- A coloured plate that carries the label on the side of a hand-control box.
- The box's side is flat stainless sheet, 47 mm long and about 56 mm high above a bevel.
- Four M3 x 6 screws hold the plate. Taking the screw nearest the top and the box's open end as datum, the others are 29 mm down, 33 mm along, and both.
- That datum screw is 8 mm below the box's top and 6.5 mm from its open end.
- Under the pair at the open end lie 3.05 mm of box and lid, then a nut 1.5 mm thick. These screws also hold the lid.
- It is wiped often and meets acid mist. No load.
- We need 20 a year.

The plate's thickness is the one size that matters mechanically. Two of its screws must also reach the lid's nuts. With 1.5 mm of plate on 3.05 mm of sheet, a 6 mm screw just fills the 1.5 mm nut; a thicker plate would take thread away.

The outline is 50 x 44 mm with 1.5 mm corners. It stays above the bevel and 0.5 mm short of the open end. The holes are 3.6 mm, with their centres 5 or 6 mm from the nearest edge.

Aluminium 5052 resists weather and takes paint, but acid mist attacks it where it is bare, and faster against a stainless box. So the paint must cover the back, the edges and the holes too, and chips must be touched up. I laser-cut it flat, tumble the edges and paint it all over, which needs no tool for so few.

The model, in OpenSCAD:

```openscad
/*
Label plate.

The origin is the middle of its back, on the box's side. x points up, y toward the box's open end and z outward;
the brief's datum screw is at x = 20, y = 16.
*/

$fn = 96;
eps = 0.01;

cover_hole = 3.6;
label_l = 44;
label_h = 50;
label_t = 1.5;
label_r = 1.5;
label_screws = [for (v = [16, -17], u = [-9, 20]) [u, v]];  // the first two also hold the lid


// Holes that go through a plate of the given thickness at each seat.
module holes(seats, d, depth) {
    for (s = seats)
        translate([s[0], s[1], -eps])
            cylinder(d = d, h = depth + 2 * eps);
}


difference() {
    linear_extrude(label_t)
        offset(r = label_r)
            square([label_h - 2 * label_r, label_l - 2 * label_r], center = true);
    holes(label_screws, cover_hole, label_t);
}
```
